- Lets a customer's grippers clamp onto a robot's tool face. Each of 800 robots a year gets one.
- Heights run downwards from the tool face.
- Robot side: recess 41.15 mm, 4 deep; four M6 threads, 11 deep, on a 50 mm circle from 0°; a 6 mm dowel hole on the same circle at 45°, 8 deep.
- Gripper side: a split collar closes on a 61 mm round and needs 15 mm of height. Two 6 mm pins at 22 mm radius, at 135 and -45°, stand out 22 and 8 mm and set its angle.
- Air: comes down the robot's hollow shaft and through a 14 mm hole in the recess's floor. It needs a way along the axis to an M8 × 1 union with a 6 mm stud, on the gripper side.
- Nothing else may stand out below or beside the round.
- Loads: 343 N upwards, 12.9 N m of twist, 5.5 kg hanging.
- It moves with the tool, so mass counts.

The adapter rides on the fastest part of the robot, so it is aluminium, 6061-T6. It is round on both sides and therefore turned. Screw seats and pin holes follow on the mill.

A 41.1 mm spigot, 3.8 mm high, centres it in the recess without reaching the bottom. The body is 61 mm across and 21 high, which leaves 19 mm of straight rim for the collar.

The M6 heads must not get in the collar's way. Each lies in a notch 11.5 mm wide and 14 deep, open to the rim, with 7 mm of metal under the head. An M6 × 16 then reaches 9 mm into its thread. The upper 5.5 mm of the rim stays unbroken.

The pins and the dowel are pressed into reamed holes, 10 and 8 mm deep. If the screws ever slipped, the dowel would take 12.9 / 0.025 = 516 N. The axis is bored 7 mm and threaded for the union.

Without a seal, air would escape at the tool face: round the spigot, which has 0.05 mm of play, and between the bare faces. So the spigot's end has a groove for a 20 × 3 mm O-ring, 18 mm across inside, 26 outside and 2.1 deep. With the 0.2 mm left between spigot and recess floor, the ring is squeezed from 3 to 2.3 mm, or by 23%. A spigot only 3 mm high would leave a gap of 1 mm, which is too wide: the air could push the ring out through it.

The model, in build123d:

```python
"""Tool adapter. z = 0 lies on the tool face and z points up, so heights below the face are negative."""

import math
from build123d import *

CUT = Mode.SUBTRACT
CENTRE = [(0, 0)]
CLEAR = {3: 3.4, 4: 4.5, 5: 5.5, 6: 6.6, 8: 9}
LEAD_IN = 0.5
DOWEL_GRIP = 0.02  # holes that hold an m6 dowel are reamed so much under size


def polar(r, angle, centre=(0, 0)):
    return (centre[0] + r * math.cos(math.radians(angle)), centre[1] + r * math.sin(math.radians(angle)))


def bolt_circle(d, count, first=0, centre=(0, 0)):
    return [polar(d / 2, first + 360 * k / count, centre) for k in range(count)]


TOOL_RECESS_D = 41.15
TOOL_SCREWS = bolt_circle(50, 4)
TOOL_DOWEL = [polar(25, 45)]
ADAPTER_D, ADAPTER_H, ADAPTER_BORE, SPIGOT_H, NOTCH_W, NOTCH_DEPTH = 61, 21, 7, 3.8, 11.5, 14
GROOVE_BORE, GROOVE_D, GROOVE_DEPTH = 18, 26, 2.1  # in the spigot's end, for an O-ring 20 x 3
TOOL_UNION_M = 8
TOOL_UNION_THREAD = 8
ADAPTER_PINS, PIN_D, PIN_DEPTH = [polar(22, 135), polar(22, -45)], 6, 10
DOWEL_DEPTH = 8


def slot(a, b, width):
    with BuildSketch() as sketch:
        SlotCenterPoint(((a[0] + b[0]) / 2, (a[1] + b[1]) / 2), b, width)
    return sketch.face()


def prism(face, start, end, mode=Mode.ADD, plane=Plane.XY):
    """Extrudes a sketch from start to end along the plane's normal."""
    extrude(plane.offset(start).location * face, end - start, dir=plane.z_dir, mode=mode)


def turned(*profile, at=(0, 0), mode=Mode.ADD):
    """Revolves a half section of (diameter, z) points about an upright axis."""
    section = Face(Wire.make_polygon([(at[0] + d / 2, at[1], z) for d, z in profile]))
    revolve(section, Axis((*at, 0), (0, 0, 1)), mode=mode)


def rods(points, d, start, end, mode=Mode.ADD, plane=Plane.XY):
    with Locations(*[plane.location * Pos(x, y, (start + end) / 2) for x, y in points]):
        Cylinder(d / 2, abs(end - start), mode=mode)


def holes(points, d, start, end, plane=Plane.XY):
    rods(points, d, start, end, CUT, plane)


def adapter_notches():
    return [slot((x, y), (1.5 * x, 1.5 * y), NOTCH_W) for x, y in TOOL_SCREWS]


spigot = TOOL_RECESS_D - 0.05
with BuildPart() as part:
    turned((ADAPTER_BORE, -ADAPTER_H), (ADAPTER_D - 1, -ADAPTER_H), (ADAPTER_D, LEAD_IN - ADAPTER_H), (ADAPTER_D, -1.5), (ADAPTER_D - 3, 0),
           (spigot, 0), (spigot, SPIGOT_H - LEAD_IN), (spigot - 1, SPIGOT_H), (ADAPTER_BORE, SPIGOT_H))
    turned((GROOVE_BORE, SPIGOT_H - GROOVE_DEPTH), (GROOVE_D, SPIGOT_H - GROOVE_DEPTH), (GROOVE_D, SPIGOT_H), (GROOVE_BORE, SPIGOT_H), mode=CUT)
    holes(CENTRE, TOOL_UNION_M, -ADAPTER_H, TOOL_UNION_THREAD - ADAPTER_H)
    for face in adapter_notches():
        prism(face, -ADAPTER_H, NOTCH_DEPTH - ADAPTER_H, CUT)
    holes(TOOL_SCREWS, CLEAR[6], -ADAPTER_H, 0)
    holes(ADAPTER_PINS, PIN_D - DOWEL_GRIP, -ADAPTER_H, PIN_DEPTH - ADAPTER_H)
    holes(TOOL_DOWEL, PIN_D - DOWEL_GRIP, 0, -DOWEL_DEPTH)

result = part.part
```
